- Housing of a small check valve for nitrogen purge, 20 l/min at 10 to 20 mbar. A pod has two, one of them upside down: 100,000 a year.
- Heights are from the body's foot.
- It pushes into a rubber socket, 27 bore, between a ledge and a filter 14 apart. The ledge bears on it outside a radius of 10.5, the filter's frame outside 11.5. Within its frame the filter is sunk by 0.8.
- The socket's sealing bead, 3 high and standing 0.5 inwards, meets the body at height 10, or at height 4 when the body is inverted.
- A rubber poppet, 17 across and 1.5 thick, closes downwards at height 3.5 with 0.04 N, and lifts by up to 1.6 once the cap is welded.
- A PC cap, 23.5 across, closes the top from height 10.8 to 14 and guides the poppet. It is welded to the body ultrasonically, and sinks by 0.4 as its ridge melts.
- Clean dry gas; washed in ultrapure water. No glue or grease.

With only 0.04 N to close it, the valve needs a narrow, smooth seat. The seat is a lip 0.5 wide round a 14 opening: 0.04 N over 154 mm² opens at about 2.6 mbar.

The body is PC, injection moulded. One core forms bore and seat together, so they stay concentric. The parting line runs at height 7. The socket's bead seals at 4 or 10, so no flash lies under it either way up. From 27 at the parting the outside narrows to 26.7 at both ends, which is draft and lead-in at once.

A shoulder at 10.8 and a 23.7 bore take the cap. The foot is hollowed by 1, and a small lug stands in that hollow for the gate. Its vestige then can't touch the ledge or the filter, nor cut the rubber as the body goes in.

The part in FreeCAD (millimetres):

```python
"""Valve body."""

import math

import FreeCAD as App
import Part
from FreeCAD import Vector

VALVE_D = 27
VALVE_H = 14
LEDGE_R = 10.5
GATE_R = 8.5
SEAT_H = 3.5
SEAT_R = 7
CAP_D = 23.5
CAP_H = 3.2


def oblong(x, z, length, width):
    """A slot outline along X, centred on (x, 0, z)."""
    h, w = (length - width) / 2, width / 2
    a, b = Vector(x - h, -w, z), Vector(x + h, -w, z)
    c, d = Vector(x + h, w, z), Vector(x - h, w, z)
    return Part.Wire([
        Part.LineSegment(a, b).toShape(),
        Part.Arc(b, Vector(x + h + w, 0, z), c).toShape(),
        Part.LineSegment(c, d).toShape(),
        Part.Arc(d, Vector(x - h - w, 0, z), a).toShape(),
    ])


def drafted(x, length, width, z0, z1, draft):
    """An oblong pad with that outline at z0, that narrows toward z1."""
    inset = abs(z1 - z0) * math.tan(math.radians(draft))
    return Part.makeLoft([oblong(x, z0, length, width),
                          oblong(x, z1, length - 2 * inset, width - 2 * inset)], True, True)


def turned(*points):
    """A solid of revolution through (r, z) points."""
    outline = [Vector(r, 0, z) for r, z in points]
    face = Part.Face(Part.makePolygon(outline + outline[:1]))
    return face.revolve(Vector(0, 0, 0), Vector(0, 0, 1), 360)


r, seat, step, floor = VALVE_D / 2, CAP_D / 2 + 0.1, VALVE_H - CAP_H, SEAT_H - 0.8
body = turned((LEDGE_R, 0), (r - 0.15, 0), (r, VALVE_H / 2), (r - 0.15, VALVE_H), (seat + 0.2, VALVE_H), (seat, VALVE_H - 0.5), (seat, step), (10.8, step),
              (10.6, floor), (SEAT_R + 1.3, floor), (SEAT_R + 0.5, SEAT_H), (SEAT_R, SEAT_H), (SEAT_R - 0.5, floor), (SEAT_R - 0.5, 1), (LEDGE_R - 0.2, 1))
lug = drafted(GATE_R + 1, 5, 3, 1, 0, 5)  # a lug for the gate, inside the ring that the socket's ledge or the filter bears on

result = body.fuse(lug).removeSplitter()
Part.show(result)
```
